Please design the fixed anchor for a gas spring that lifts a machine hood. The spring pushes with 500 N, and its direction swings in one plane as the hood opens.

Datum: the pivot axis, at the spring's centre plane. The spring's eye is 16 mm across and 9.6 mm wide. It turns on a shoulder screw, 8 mm across and 10 mm long, whose M6 end is 9 mm long. The shoulder must seat 5 mm to one side of the centre plane. The anchor's support is a painted mild-steel box upright, 40 mm wide, with 3 mm walls and corners rounded to 4 mm, whose front face is 17 mm behind the pivot. On that same side it ends 11 mm from the centre plane.

Dry indoor air, a few dozen openings a day. 80 a year.

A flat plate beside the eye is enough. In 6 mm S235 it fills the space from the upright's side face to the screw's seat, so it stands flush with that face and leaves the eye 0.2 mm of side clearance. Only 2 mm of its thickness rests on the flat of the upright's front; the other 4 mm stands over the rounded corner. That groove is filled with weld over the full 33 mm, and a fillet runs along the eye's side. The M6 thread is cut straight into the plate.

The spring pushes 8 mm beside the plate's middle, which bends it across its thickness in the worst direction. The root is 33 mm long, so its modulus is 33 × 6² / 6 = 198 mm³ and the stress 500 × 8 / 198 = 20 MPa. When the spring pushes along the upright, 500 × 17 over 1089 mm³ gives 8 MPa, with about 11 MPa of shear from the twist.

The outline tapers from 33 mm at the weld to 22 mm at the nose, with 8 mm corner radii, and leaves 8 mm of metal in front of the hole. It is laser cut, then tapped.

The model, in FreeCAD:

```python
"""Strut lug. The pivot axis is the x axis, and x = 0 is the middle of the plate; the spring's centre plane lies at x = 8, and the upright toward +y."""

import FreeCAD as App
import Part
from FreeCAD import Vector

RIGHT = Vector(1, 0, 0)

UPRIGHT_D = 50
LUG_T = 6
LUG_R = 11
STRUT_TOP = (-42, 905)

root = -STRUT_TOP[0] - UPRIGHT_D / 2
corners = [(root, -1.5 * LUG_R), (root, 1.5 * LUG_R), (-LUG_R, LUG_R), (-LUG_R, -LUG_R)]
points = [Vector(-LUG_T / 2, y, z) for y, z in corners]
outline = Part.makePolygon(points + points[:1])
lug = Part.Face(outline).extrude(RIGHT * LUG_T)

# the two corners away from the upright
tip_edges = [
    e for e in lug.Edges
    if abs(e.CenterOfMass.x) < 1e-4 and abs(e.CenterOfMass.y + LUG_R) < 1e-4
]
lug = lug.makeFillet(8, tip_edges)

lug = lug.cut(Part.makeCylinder(6 / 2, LUG_T, Vector(-LUG_T / 2, 0, 0), RIGHT))

result = lug
Part.show(result)
```
